- Holds the foot of a vertical ball screw, and the brake under it, on a travelling back plate.
- Datum: the back plate's front face and its centre line. The back plate is at least 54 mm wide here.
- Screw axis: 50 mm ahead. Its foot runs in a 6 x 15 x 5 mm ball bearing; the screw is held lengthwise at its top and must be free to grow.
- Slide: 30 mm wide, its front 28 mm ahead. It moves up and down past this plate, with its rail behind it.
- Brake: 40 mm across, hung below on two M3 screws 33 mm apart, which reach 6 mm up.
- Above: a rubber ring, 26 x 13 mm, where the ball nut ends its travel.
- From behind: M4 screws that reach 7 mm in, and 3 mm dowels, all 22 mm to either side.
- Load: up to 450 N down on the ring.
- 60 a year.

The slide runs between screw and back plate, so this part is a fork: 54 x 72 x 16 mm, with a slot 34 wide and 30 deep. That leaves the slide 2 mm at its sides and front. The slot leaves two legs of 10 mm.

At the ring, 450 N acts 50 mm ahead: 22.5 N m, or about 29 MPa in the legs at their threads. The M4 threads sit 11 mm above the lower edge, on which the plate would tip. Each then takes 1.0 kN; lower down it would be more.

The bearing's seat is 15 mm across and 5.5 deep for a 5 mm bearing, so the screw can grow by 0.5 mm. Below it a 12 mm hole lets the shaft through to the brake.

Two 3 mm dowels set the seat in line with the upper bearing. The part is milled from 6061, drilled from the side in a jig, and anodised.

CAD program (FreeCAD, mm):

```python
"""Z bottom plate."""

import math
import FreeCAD as App
import Part
from FreeCAD import Vector

G18, G14, G38 = 9.73, 13.16, 16.66  # ISO 228 pipe threads G1/8, G1/4, G3/8
MIXER_THREAD = 22.23  # 7/8-14 UNF, the thread for bell-mouth static mixers
TIGHT = {3: 2.98, 4: 3.98, 6: 5.98}
PITCH = {3: 0.5, 4: 0.7, 5: 0.8, 6: 1, 8: 1.25, 12: 1.25, 16: 1.5, 22: 1.5, 30: 1.5, G18: 0.907, G14: 1.337, G38: 1.337, MIXER_THREAD: 1.814}
WAYS = {"+x": Vector(1, 0, 0), "-x": Vector(-1, 0, 0), "+y": Vector(0, 1, 0), "-y": Vector(0, -1, 0), "+z": Vector(0, 0, 1), "-z": Vector(0, 0, -1)}


def on(way, level, points):
    """Places on the face that looks along way, at that level; points give the other two coordinates."""
    k = "xyz".index(way[1])
    return [(Vector(*p[:k], level, *p[k:]), WAYS[way]) for p in points]


def grid(a, b, u=0, v=0):
    """Two or four points, a by b apart, about (u, v)."""
    return [(u + i, v + j) for i in sorted({-a / 2, a / 2}) for j in sorted({-b / 2, b / 2})]


def row(pitch, count, u=0, v=0):
    return [(u + pitch * (k - (count - 1) / 2), v) for k in range(count)]


Z_BOTTOM = (-60, -44)
FOOT_SEAT = 15
SCREW_Y = -50
SLIDE_FRONT = -28
Z_BOTTOM_HOLES = grid(44, 0, 0, Z_BOTTOM[1] - 5)
Z_BOTTOM_DOWELS = row(44, 2, 0, Z_BOTTOM[0] + 3.5)


def drill(shape, places, d, depth):
    for point, normal in places:
        shape = shape.cut(Part.makeCylinder(d / 2, depth, point, normal * -1))
    return shape


def tap_drill(d):
    core = d - PITCH[d]
    return round(core, 1) if core < 13 else round(4 * core) / 4


def tap(shape, places, d, depth):
    """A blind thread, with its core hole two pitches deeper."""
    shape = drill(shape, places, d, depth)
    return drill(shape, places, tap_drill(d), depth + 2 * PITCH[d])


def lead_in(shape, places, d):
    """A mouth of 30 degrees, 1 deep."""
    for point, normal in places:
        shape = shape.cut(Part.makeCone(d / 2 + math.tan(math.radians(30)), d / 2, 1, point, normal * -1))
    return shape


def pocket(shape, point, w, h, r, depth):
    tool = Part.makeBox(w, h, depth, point - Vector(w / 2, h / 2, depth))
    corners = [e for e in tool.Edges if e.BoundBox.ZLength > depth / 2]
    return shape.cut(tool.makeFillet(r, corners))


t = Z_BOTTOM[1] - Z_BOTTOM[0]
plate = Part.makeBox(54, 22 - SCREW_Y, t, Vector(-27, SCREW_Y - 22, 0))
plate = pocket(plate, Vector(0, 0, t), 34, -2 * SLIDE_FRONT + 4, 3.5, t)  # the slide passes here
plate = drill(plate, on("+z", t, [(0, SCREW_Y)]), FOOT_SEAT, 5.5)  # seat for a floating 696 bearing
plate = lead_in(plate, on("+z", t, [(0, SCREW_Y)]), FOOT_SEAT)
plate = drill(plate, on("+z", t, [(0, SCREW_Y)]), 12, t)
plate = drill(plate, on("+z", t, row(33, 2, 0, SCREW_Y)), 3, t)
plate = tap(plate, on("+y", 0, [(x, z - Z_BOTTOM[0]) for x, z in Z_BOTTOM_HOLES]), 4, 9)
plate = drill(plate, on("+y", 0, [(x, z - Z_BOTTOM[0]) for x, z in Z_BOTTOM_DOWELS]), TIGHT[3], 7)

result = plate.removeSplitter()
Part.show(result)
```
